- Ties a fork to the heel plate of a pallet truck, and holds one end of a crank's pivot pin. Two flank each crank.
- Datum: pin centre; the fork points backwards.
- Pin: 20 diameter. Load 10 kN on each gusset, towards the fork tip.
- Heel plate: front face 29 behind the pin, from 43 to over 220 above it.
- Inside the fork: top plate's underside 37 above, stiffening bar's upper face 5 below. The bar starts 53 behind.
- Frame wall: 29 ahead. Floor: 43 below with the forks lowered; keep 15 clear.
- End switches, 12 across, look at the front edge from 27 ahead with a 2 gap. With the forks down, one centred 217 above the pin must see nothing. With them up, one centred 195 above must be covered.
- 1,200 a year.

At 1,200 a year a flat laser-cut profile is the cheapest form, and all four are alike. It is 8 mm S355: 10 kN on a 20 pin gives 10,000/(20 x 8) = 63 MPa of bearing pressure. The hole is reamed after welding, so that the pair lines up.

The upper limb runs up the heel plate's front. Its top edge has to lie between 201 and 211 above the pin to cover one switch and clear the other; it is at 207.

A tongue 42 high fills the space between fork top and stiffening bar and runs 149 into the fork, which gives long welds on both. The lower front corner has a radius of 23, centred 2 ahead of the pin. The lower edge is 23 below the pin, so 20 stays free above the floor.

The part in FreeCAD (millimetres):

```python
"""Heel gusset. Its tongue runs into the fork, between top and stiffener.

The pin centre is at y = 72, z = 43: y runs towards the fork tip, z up from the floor with the forks lowered.
"""

import math
import FreeCAD as App
import Part
from FreeCAD import Vector

REAR_Y = 28
REAR_T = 15
BACK_Y = REAR_Y + REAR_T
SEAT = (30, 20)
GUIDE_H = 40
BLOCK_SEAT = (54, 90, 2)
FORK_H = 60
FORK_TOP = 86
FORK_T = 6
HEEL_Y = BACK_Y + SEAT[1] + GUIDE_H - BLOCK_SEAT[2]
FORK_LOW = FORK_TOP - FORK_H
STIFFENER = (50, 12)
STIFFENER_Y = (125, 950)
CARRIAGE_FRONT = BACK_Y + 4
GUSSET_Z = (20, 250)
GUSSET_END = 250
LUG_T = 8
CRANK_AT = (72, 43)
PIVOT_D = 20


def outline(x, *corners):
    """A face at x through corners (y, z) or (y, z, radius)."""
    points, runs, edges = [Vector(x, c[0], c[1]) for c in corners], [], []
    for k, (p, c) in enumerate(zip(points, corners)):
        if len(c) < 3:
            runs.append((p,))
            continue
        a = (points[k - 1] - p).normalize()
        b = (points[(k + 1) % len(points)] - p).normalize()
        r, half = c[2], a.getAngle(b) / 2
        setback = r / math.tan(half)
        middle = p + (a + b).normalize() * (r / math.sin(half) - r)
        runs.append((p + a * setback, middle, p + b * setback))
    for run, following in zip(runs, runs[1:] + runs[:1]):
        if len(run) == 3:
            edges.append(Part.Arc(*run).toShape())
        if (following[0] - run[-1]).Length > 1e-6:
            edges.append(Part.LineSegment(run[-1], following[0]).toShape())
    return Part.Face(Part.Wire(edges))


(low, high), floor, roof = GUSSET_Z, FORK_LOW + STIFFENER[1], FORK_TOP - FORK_T
profile = outline(
    -LUG_T / 2,
    (CARRIAGE_FRONT, low, 23),
    (HEEL_Y - 8, low, 20),
    (STIFFENER_Y[0] - 4, floor, 10),
    (GUSSET_END, floor),
    (GUSSET_END, roof),
    (HEEL_Y, roof),
    (HEEL_Y, high),
    (CARRIAGE_FRONT, high, 4),
)
gusset = profile.extrude(Vector(LUG_T, 0, 0))
pivot = Part.makeCylinder(PIVOT_D / 2, LUG_T + 2, Vector(-LUG_T / 2 - 1, *CRANK_AT), Vector(1, 0, 0))
gusset = gusset.cut(pivot)

result = gusset
Part.show(result)
```
